- One of two folding blades on a drone's rotor that turns clockwise, seen from above. 400,000 a year.
- Pivot: upright steel shoulder, 3 mm in diameter, 5.5 mm from the rotor's axis. The blade swings freely on it and is thrown straight by the spin.
- Height on the pivot: 2.4 mm between a 6.8 mm post below and the underside of a 5 mm round head or washer boss above. A bridge that joins both pivots may pass over the blade, 3.1 mm above the post.
- Thrust: 0.5 N a blade at about 11,000 rpm. Highest speed 14,800 rpm, unloaded.
- Room: tip circle up to 124 mm, as the drone's body stands 63.4 mm from the axis of a rear rotor; the arm's top lies 11 mm below the post's top.
- It will hit grass, walls and fingers, and must bend before it shatters.

Impacts choose the material: PA6 gives way where a stiffer plastic would splinter, and moulding repeats the blade shape at this number.

The tip lies 52.5 mm from the pivot, for a 116 mm circle inside the 124 allowed. Seen from above, the blade is widest, 12.8 mm, at 16 mm from the pivot. Pitch falls from 23° there to 14° at the tip, which moves faster. Thickness falls from 1.5 mm near the root to 0.75 mm, and the edges stay about 0.6 mm thick so that they fill and are less sharp. They can still cut a finger: at 14,800 rpm the tip moves at 90 m/s. The drone's instructions must tell users to keep their hands away until the rotors stand still.

The root is a 6.8 mm disc, 2.8 mm high, with a 3.2 mm bore. A 5.2 mm counterbore takes the head, and 2.2 mm of plastic stays under it in the 2.4 mm space, so the blade swings freely.

At 14,800 rpm, 0.57 g at a radius of 28 mm pulls with 38 N. Over about 6 mm² at the neck, that is a little over 6 MPa, which is low for PA6.

The part in CadQuery (millimetres):

```python
"""Blade B, the mirror image of blade A, which is for rotors that turn anticlockwise.

The origin is on the pivot's axis, at the underside of the root's disc, which rests on the post.
x points to the tip, and the rotor's axis is at x = -5.5.
"""

import math
import cadquery as cq

ROOT_D = 6.8
ROOT_H = 2.8
BLADE_SCREW_Z = 2.4
END_PLAY = 0.2
SHOULDER_D = 3
WAFER_D = 5
BLADE_ROWS = [(2, 2.2, -2.2, 1.3, 0, 1.6), (5.5, 2.9, -3.3, 1.3, 13, 1.5), (10, 5.4, -5.2, 1.4, 23, 1.25), (16, 6.8, -6, 1.3, 23, 1.1), (23, 6.7, -6, 0.9, 21, 1.05),
              (31, 6, -5.7, 0.2, 18, 1.0), (39, 5.2, -5.2, -0.6, 16, 0.9), (46, 4.2, -4.6, -1.4, 15, 0.85), (50.5, 2.8, -3.6, -1.9, 14, 0.8), (52.5, 1, -2.2, -2.2, 14, 0.75)]
BLADE_EDGE, CAMBER = 0.62, 0.025


def tan(degrees):
    return math.tan(math.radians(degrees))


def blade_line(row, y):
    """Height of a blade's camber line at y."""
    _, lead, trail, height, pitch, _ = row
    u = min(max((y - trail) / (lead - trail), 0), 1)
    return height + y * tan(pitch) + CAMBER * (lead - trail) * 4 * u * (1 - u) * (pitch > 0)


def blade_section(row):
    x, lead, trail, _, _, thick = row
    top, under = [], []
    for k in range(7):
        u = k / 6
        y = trail + u * (lead - trail)
        z = blade_line(row, y)
        half = (BLADE_EDGE + (thick - BLADE_EDGE) * 6.75 * u * u * (1 - u)) / 2
        top.append(cq.Vector(x, y, z + half))
        under.append(cq.Vector(x, y, z - half))
    return cq.Wire.assembleEdges([
        cq.Edge.makeSpline(top),
        cq.Edge.makeLine(top[-1], under[-1]),
        cq.Edge.makeSpline(under[::-1]),
        cq.Edge.makeLine(under[0], top[0]),
    ])


def make_blade_a():
    shoulder_r = (SHOULDER_D + 0.2) / 2
    wafer_r = (WAFER_D + 0.2) / 2
    wafer_z = BLADE_SCREW_Z - END_PLAY

    # The stepped bore for the pivot, with a chamfer at its mouth
    bore = (
        cq.Workplane("XZ")
        .polyline([
            (0, 0), (shoulder_r + 0.2, 0), (shoulder_r, 0.2), (shoulder_r, wafer_z),
            (wafer_r, wafer_z), (wafer_r, ROOT_H + 1), (0, ROOT_H + 1),
        ])
        .close()
        .revolve(360, (0, 0), (0, 1))
    )
    return (
        cq.Workplane("XY")
        .circle(ROOT_D / 2)
        .extrude(ROOT_H)
        .faces(">Z")
        .edges()
        .fillet(0.35)
        .union(cq.Workplane(obj=cq.Solid.makeLoft([blade_section(row) for row in BLADE_ROWS])))
        .cut(bore)
    )


result = make_blade_a().mirror("XZ")
```
